Each detachable wing of a survey drone has a rear locating tube, 11.95 mm in diameter, that slides 44.5 mm into the body; this part receives it and keeps the wing from rotating. Measured inward from its outer end, it is bonded into a nylon fairing with a 15.3 mm bore over roughly the first 34 mm, and into a 4 mm aluminium rib with a 15.5 mm hole centred at 55.5 mm. An uneven lift thrust can press the tube sideways with 810 N, the wings are fitted and removed before and after every trip, and 200 pieces are used a year.

A repeated sliding fit on a carbon tube calls for a hard, smooth bore, so I saw the part from 6061-T6 tube and ream it to 12 mm. That leaves 0.05 mm of play.

The outside is 15 mm, which leaves a glue line in both fairing and rib. At 62 mm long it passes right through the rib and ends 4.5 mm beyond it.

Treat it as a bridge from the rib to its outer end, loaded in the middle: 810 x 55.5 / 4 gives 11 N m. With a section modulus of 196 mm³ the stress is 57 MPa, far below the alloy's yield of about 275 MPa.

A 0.5 mm countersink at the outer end guides the tube in. Plain round stock needs no other feature, because glue holds it.

The model, in FreeCAD:

```python
"""Rear socket. z = 0 is its inner end; the outer end, with the countersink, is at z = 62."""

import FreeCAD as App
import Part
from FreeCAD import Vector

EDGE_BREAK = 0.5
REAR_TUBE = (12, 8)
REAR_SOCKET_D, REAR_SOCKET_LENGTH = 15, 62


def turned(*outline):
    """A body of revolution about z, from (radius, z) corners."""
    points = [Vector(r, 0, z) for r, z in outline]
    face = Part.Face(Part.makePolygon(points + points[:1]))
    return face.revolve(Vector(0, 0, 0), Vector(0, 0, 1), 360)


bore = REAR_TUBE[0] / 2

result = turned((bore, 0), (REAR_SOCKET_D / 2, 0), (REAR_SOCKET_D / 2, REAR_SOCKET_LENGTH), (bore + EDGE_BREAK, REAR_SOCKET_LENGTH), (bore, REAR_SOCKET_LENGTH - EDGE_BREAK))
Part.show(result)
```
